A battery pack, 160 mm wide, 220 mm long, 120 mm high and 4.5 kg in weight, slides from the rear onto the floor plate of an indoor delivery robot. This part guides it in, stops it at the front and keeps it down; a separate gate with a foam pad closes the rear. From the pack's centre, the plate has M4 threads 95 mm to each side, 65 mm ahead and behind. The deck above is 126 mm over the plate, and moving suspension begins 110 mm to each side. It must hold the pack's 44 N whichever way the robot is laid down for transport. One is needed per robot, 1,000 a year, in a dry part of the base.

44 N is a light load, so thin sheet will do: 1.5 mm galvanised steel, laser-cut and folded, with no tool to pay for and no later coating.

Two straps, each 30 mm wide, go over the pack 65 mm ahead of and behind its centre, right at the threads. They leave 1 mm of play at each side and above, so the pack slides freely but can't lift. The top of the sheet is 122.5 mm up, 3.5 mm under the deck. The feet turn outwards and end 102 mm from the middle, short of the suspension.

A strip 40 mm wide joins the straps and runs on to the front, where it folds down 16 mm as a lip. The pack comes to rest against it. As straps, strip and lip are one blank, the stop needs no screws of its own. The corners of feet and lip are rounded to 3 mm.

The model, in OpenSCAD:

```openscad
// Battery cover. z = 0 is the floor plate; the pack slides in from the rear, under two straps and up to a lip.

$fn = 96;
eps = 0.01;

CLEAR_4 = 4.5;  // M4 clearance hole, ISO 273
COVER_T = 1.5;
BATTERY = [160, 220, 120];
BATTERY_PLAY = 1;
BATTERY_LEG_Y = 65;
BATTERY_SCREW_X = 95;
SIDES = [-1, 1];
BATTERY_SCREWS = [for (a = SIDES, b = SIDES) [a * BATTERY_SCREW_X, b * BATTERY_LEG_Y]];

x = BATTERY[0] / 2 + BATTERY_PLAY;
y = BATTERY[1] / 2;
top = BATTERY[2] + BATTERY_PLAY;
foot = BATTERY_SCREW_X + 7;
lip = 16;
strap_w = 30;
lip_w = 40;
corner_r = 3;

// Round holes through a flange of thickness t that stands on z = 0.
module through(points, d, t) {
    for (p = points)
        translate([p[0], p[1], -eps])
            cylinder(d = d, h = t + 2 * eps);
}

// The edge of a bent sheet: one face runs through the points, the metal lies to their left, and each bend's inner radius is t.
module folded(points, t) {
    last = len(points) - 1;
    steps = ceil($fn / 4);
    left = [for (i = [0 : last - 1])
        let (d = points[i + 1] - points[i]) [-d[1], d[0]] / norm(d)];

    // The face that lies at distance o to the left of the points.
    function face(o) = [
        points[0] + o * left[0],
        for (k = [1 : last - 1])
            let (
                m = left[k - 1],
                n = left[k],
                turn = atan2(cross(m, n), m * n),
                h = turn > 0 ? 2 * t : -t,
                centre = points[k] + (m + n) * (h / (1 + m * n)),
                start = atan2(m[1], m[0])
            )
            for (i = [0 : steps])
                let (a = start + turn * i / steps)
                centre + (o - h) * [cos(a), sin(a)],
        points[last] + o * left[last - 1]
    ];

    line = face(0);
    other = face(t);
    polygon(concat(line, [for (i = [len(other) - 1 : -1 : 0]) other[i]]));
}

module rounded_square(size, r) {
    offset(r = r) offset(delta = -r) square(size);
}

// A strap over the pack, with a foot on each side.
module strap() {
    intersection() {
        rotate([90, 0, 0])
            linear_extrude(strap_w + 2 * eps, center = true)
                folded([[-foot - eps, 0], [-x, 0], [-x, top], [x, top], [x, 0], [foot + eps, 0]], COVER_T);
        translate([-foot, -strap_w / 2, -1])
            linear_extrude(top + COVER_T + 2)
                rounded_square([2 * foot, strap_w], corner_r);
    }
}

// The strip that joins the straps and bends down to the lip.
module lip_strip() {
    intersection() {
        rotate([90, 0, 90])
            linear_extrude(lip_w + 2 * eps, center = true)
                folded([[-y, top - lip - eps], [-y, top], [BATTERY_LEG_Y, top]], COVER_T);
        rotate([90, 0, 0])
            linear_extrude(2 * (y + COVER_T + 1), center = true)
                translate([-lip_w / 2, top - lip])
                    rounded_square([lip_w, 2 * lip], corner_r);
    }
}

difference() {
    union() {
        for (s = SIDES)
            translate([0, s * BATTERY_LEG_Y, 0])
                strap();
        lip_strip();
    }
    through(BATTERY_SCREWS, CLEAR_4, COVER_T);
}
```
